- Purpose: rewind a recoil starter's rope and keep the handle seated.
- Datum: the reel's axis.
- Fixed inner parts: a round collar 20 mm across, and a tab 1.6 mm thick and 6 mm wide at radius 17 mm. The tab reaches 5 mm into the drum from its open side.
- Turning outer part: a drum with a 77 mm bore, 7.2 mm deep, wall 2.9 mm, with a slot 2.8 mm wide.
- The reel turns clockwise, seen from outside, by 3.45 turns for a full pull. This must wind the spring up without making it solid.
- Torque at rest: 200 N mm or more. At full pull it should stay below 400 N mm, to spare the user.
- At assembly the reel is turned blind until the inner end catches the tab.
- 10,000 pulls, greased, behind open vents.
- 200,000 a year.

Several turns at nearly even torque in a flat drum means a spiral of long, thin strip. I use hard spring steel, 0.5 × 7 mm and 2.3 m long, blackened and oiled.

Its rate is 2π × 206,000 × 0.0729 / 2,300 = 41 N mm per turn. At rest it should sit about 5.3 turns from its free shape, for 220 N mm. A full pull brings it to about 360 N mm, and bending to 6 × 360 / (7 × 0.5²) = 1,230 MPa. Local peaks beside the eye may reach 1,600 MPa, so a slight set on the first pull is likely and life must be tested.

The inner end is a hook of 2.3 mm mean radius. Behind it the first two half turns close in at 15.1 and 15.7 mm, so the tab runs along them into the hook. Twelve turns follow, out to 37.6 mm. The outer end passes through the drum's slot and hooks behind its wall.

The model, in CadQuery:

```python
"""Return spring. A flat spiral of half turns, clockwise from its inner hook and eye, drawn with its preload; it runs in grease."""

import cadquery as cq

TAB_R = 17
STRIP_T = 0.5
STRIP_W = 7
SPIRAL_TURNS = 12
SPIRAL_R1 = 37.6
EYE_RADII = [15.1, 15.7]  # the first two half turns close round the post's collar and the tab, so that the tab runs along them into the hook
HOOK_R = 2.3
HOOK_L = 3
HOOK_RISE = 1.1
SPIRAL_R0 = TAB_R + HOOK_R + 2 * (EYE_RADII[1] - EYE_RADII[0])
SPIRAL_RADII = [SPIRAL_R0 + (k + 0.5) * (SPIRAL_R1 - SPIRAL_R0) / (2 * SPIRAL_TURNS) for k in range(2 * SPIRAL_TURNS)]
SPIRAL_START, SPIRAL_END = (TAB_R - HOOK_R, HOOK_RISE - HOOK_L), (SPIRAL_R1 + 2 * HOOK_R, HOOK_L)

# x of the strip's centreline where the half turns meet; even half turns lie above, odd ones below
joints = [SPIRAL_START[0], TAB_R + HOOK_R]
for i, radius in enumerate(EYE_RADII + SPIRAL_RADII):
    joints.append(joints[-1] + (2 * radius if i % 2 else -2 * radius))
joints.append(SPIRAL_END[0])

# the strip's two sides, which swap in x at each half turn
left = [x - (-1) ** i * STRIP_T / 2 for i, x in enumerate(joints)]
right = [x + (-1) ** i * STRIP_T / 2 for i, x in enumerate(joints)]


def half_turn(sketch, x0, x1, up, y=0):
    """Draw a half circle from (x0, y) to (x1, y), above or below."""
    rise = abs(x1 - x0) / 2 * (1 if up else -1)
    return sketch.threePointArc(((x0 + x1) / 2, y + rise), (x1, y))


# out along the left side
outline = cq.Workplane("XY").moveTo(left[0], SPIRAL_START[1]).lineTo(left[0], HOOK_RISE)
outline = half_turn(outline, left[0], left[1], True, HOOK_RISE).lineTo(left[1], 0)
for i in range(1, len(joints) - 1):
    outline = half_turn(outline, left[i], left[i + 1], i % 2 == 0)

# round the outer end and back along the right side
outline = outline.lineTo(left[-1], SPIRAL_END[1]).lineTo(right[-1], SPIRAL_END[1]).lineTo(right[-1], 0)
for i in reversed(range(1, len(joints) - 1)):
    outline = half_turn(outline, right[i + 1], right[i], i % 2 == 0)
outline = outline.lineTo(right[1], HOOK_RISE)
outline = half_turn(outline, right[1], right[0], True, HOOK_RISE).lineTo(right[0], SPIRAL_START[1])

spring = outline.close().extrude(STRIP_W)

result = spring
```
